- Ties the foot of a forklift guard's front leg to the wheel arch below it. The leg is a hollow sheet channel, and this part stands inside it.
- Datum: the drive axle's centre, y forward and z up, in the leg's plane. That plane leans 3° inward.
- Below: the arch's top surface, a cylinder of 428 mm radius about the axle. The arch is 8 mm sheet, S235.
- The leg has two 13.5 mm holes at y = −104, z = 509 and 649.
- Room: behind, a panel at y = −125; in front, the leg's flange from (−35, 439) to (−91, 741); top at z = 741.
- Worst load: an object falls on the guard. The tube above yields at 4.9 kN·m, so no larger moment can leave its foot, at z = 751. A push along the truck adds to it further down.
- Outdoor use; 600 a year.

The part has to pass 4.9 kN·m from two bolts into a curved arch, inside a narrow leg. A flat plate does this: 20 mm S355, laser cut, tapped M12 at both holes and welded to the arch. The bolts are 140 mm apart, so each takes at least 35 kN, and more under a push along the truck.

The front edge slopes with the leg, from a broad foot to 34 mm at the top. The weakest place is at the lower bolt, where the plate is 65 mm wide. Less the hole, it yields fully at about 5.8 kN·m, against 4.9 kN·m at the tube's foot. That foot is 242 mm higher, so a push along the truck of 0.9 / 0.242, or about 4 kN, uses up the margin. The arch is a second weak spot: the plate's 80 mm foot loads its 8 mm sheet with at least 4.9 / 0.08 = 61 kN at each end. The sheet does not hold that: 8 mm of S235 gives way under a single force of 4π × 8² / 4 × 235 N = 47 kN at most, and under about half of it here, 20 mm from the arch's outer edge. So the arch must be doubled from below, under the foot, with 20 mm S355, 250 mm long and welded to the frame's side plate too. Near an edge that bears 2π × 20² / 4 × 345 N = 217 kN, and it leaves 420 − 20 − 353 = 47 mm over the tyre. The plate is not shown to hold under a push yet, and the guard's drop test has to prove both before the part is released. The rear edge stays 3 mm clear of the panel.

The foot is cut to the arch's 428 mm radius, but about 1 mm higher. The plate leans 3°, and across 20 mm that lowers one edge by 20 × sin 3° = 1 mm, which would otherwise hold the plate too high. The other edge still stands 1 mm off the arch, and the weld has to fill that gap.

CAD program (CadQuery, mm):

```python
"""Leg stand. Welded on a fender, inside a cowl leg, which is bolted to it. It leans with the guard, so its foot is cut 1 higher than the fender's arc.
Drawn flat: x here is the brief's y, and y here is the brief's z plus 353, as heights count from the floor. The thickness runs along z."""

import cadquery as cq

AXLE_Z = 353
MAIN_T = 15
CROSS_Y = -110
FENDER_R = 420
FENDER_T = 8
FENDER_OUT = FENDER_R + FENDER_T
COWL_Y = CROSS_Y - MAIN_T
LEG_BOLTS, LEG_STAND_T = [(-104, 862), (-104, 1002)], 20

back = COWL_Y + 3
fender = cq.Workplane("XY").center(0, AXLE_Z + 1.05).circle(FENDER_OUT).extrude(LEG_STAND_T)
bolts = cq.Workplane("XY").pushPoints(LEG_BOLTS).circle(12 / 2).extrude(LEG_STAND_T)
stand = (
    cq.Workplane("XY")
    .polyline([(back, 740), (-34, 740), (-88, 1026), (back, 1026)])
    .close()
    .extrude(LEG_STAND_T)
    .edges("|Z")
    .edges(">Y")
    .fillet(10)
    .cut(fender)
    .cut(bolts)
)

result = stand
```
